A robot joint has a hollow reducer with cables through its middle, and this still part must keep them off the fast-turning bores and give the gear case's shaft seal a surface to run on. Measured from the seat on the inner face of a cast wall, the wall has a 66 mm bore, 16 mm long, on one side. On the other side a gear wheel begins at 7 mm; its 65 × 80 × 8 seal sits at 7 to 15 mm, and turning bores of 70 mm run from 15 to 141 mm. The fast ones end at 77 mm. The wheel turns at up to 800 rpm in oil. The cables and their plugs need a clear way of 50 mm. The seal slides on over the free end during assembly. We need 900 a year.

The seal decides the material: its lip rubs at π × 65 mm × 800 rpm = 2.7 m/s, so the track must be hard and smooth. C45 tube is turned, and only the 65 mm track is hardened and ground.

The bore is 58 mm. Beyond the track the outside drops to 64 mm, which leaves a 3 mm wall and 3 mm of air to the turning bores. A short cone lifts the seal lip from 64 to 65 mm as it slides on.

The wall end is 0.09 mm larger than its bore and is held by the press fit alone. A 74 mm collar, 5 mm thick, stops against the wall's seat and stays 2 mm clear of the wheel. The free end reaches 127 mm from the seat, 50 mm past the fast bores.

The part in build123d (millimetres):

```python
"""Cable tube. The wall's seat lies at z = 137 and the free end at z = 10; the wall end points up z."""

import math
from build123d import *

HERE = Location()
LEAD_IN = 0.5
DRIVEN = 0.045  # on the radius of a thin bush or tube that only its fit holds
PITCH = {3: 0.5, 4: 0.7, 5: 0.8, 6: 1, 8: 1.25, 10: 1.5, 12: 1.75, 14: 1.5, 16: 2, 24: 2, 36: 1.5}
POINT = math.tan(math.radians(31))  # of a 118 degree drill


def turn(angle):
    return Rot(0, 0, angle)


def spun(profile):
    return Solid.revolve(Face(Wire.make_polygon([(r, 0, z) for r, z in profile])), 360, Axis.Z)


def drill(holes):
    """Cuts the holes from the part that is being built."""
    cutters = []
    for hole in holes:
        r = hole.d / 2
        core = (hole.d - PITCH[hole.d]) / 2 if hole.thread else r
        if hole.seat:
            mouth = [(0, hole.seat[1]), (hole.seat[0] / 2, hole.seat[1]), (hole.seat[0] / 2, 0), (r, 0)]
        elif hole.sink:
            mouth = [(0, 0.2), (hole.sink / 2 + 0.2, 0.2), (r, r - hole.sink / 2)]
        else:
            mouth = [(0, 1), (r, 1)]
        step = [(r, -hole.thread), (core, -hole.thread)] if hole.thread else []
        cutters.append(hole.at * turn(20) * spun([*mouth, *step, (core, -hole.depth), (0, -hole.depth - core * POINT)]))
    add(cutters, mode=Mode.SUBTRACT)


def broken(profile, size=LEAD_IN):
    """A turned profile with every square outside corner chamfered."""
    area = sum(a[0] * b[1] - b[0] * a[1] for a, b in zip(profile, [*profile[1:], profile[0]]))
    out = []
    for before, corner, after in zip([profile[-1], *profile], profile, [*profile[1:], profile[0]]):
        a, b = Vector(*corner) - Vector(*before), Vector(*after) - Vector(*corner)
        if corner[0] and a.cross(b).Z * area > 0 and abs(a.dot(b)) < 1e-6 and min(a.length, b.length) > 2.5 * size:
            out += [tuple(Vector(*corner) + v.normalized() * size)[:2] for v in (-a, b)]
        else:
            out.append(corner)
    return out


def turned(profile, at=HERE, mode=Mode.ADD):
    """Revolves a profile of (radius, z)."""
    revolve(at * Face(Wire.make_polygon([(r, 0, z) for r, z in profile])), Axis(at), mode=mode)


def bevel_teeth(gear):
    """Cuts the gaps from the part that is being built."""
    sections = []
    for length in gear.span():
        sides = [[gear.spot(length, side * gear.flank(h), h) for h in (-1.25, 0, 1.2)] for side in (-1, 1)]
        flanks = [Edge.make_line(p[0], p[2]) if gear.cone == 90 else Edge.make_three_point_arc(*p) for p in sides]
        sections.append(Wire([flanks[0], Edge.make_line(sides[0][2], sides[1][2]), flanks[1], Edge.make_line(sides[1][0], sides[0][0])]))
    gap = Solid.make_loft(sections, ruled=True)
    add([turn(360 * (k + gear.gap_at) / gear.teeth) * gap for k in range(gear.teeth)], mode=Mode.SUBTRACT)


WALL_FROM, WALL_TO = 136, 150  # the cast wall; its seat is sunk 1 into it, and round the bore it is left 3 thicker
TUBE_SEAL = (65, 80, 8)  # it turns with the input wheel, and its lip runs on the cable tube
CABLE_TUBE_R = 33
CABLE_TUBE = broken([(29, 10), (CABLE_TUBE_R - 1, 10), (CABLE_TUBE_R - 1, 114), (TUBE_SEAL[0] / 2 - 0.2, 116), (TUBE_SEAL[0] / 2, 116.4), (TUBE_SEAL[0] / 2, 132), (37, 132), (37, WALL_FROM + 1), (CABLE_TUBE_R + DRIVEN, WALL_FROM + 1),
                     (CABLE_TUBE_R + DRIVEN, WALL_TO + 4), (29, WALL_TO + 4)], 1)
profile = CABLE_TUBE
holes = ()
bevels = ()

with BuildPart() as piece:
    turned(profile)
    for gear in bevels:
        bevel_teeth(gear)
    if holes:
        drill(holes)

result = piece.part
```
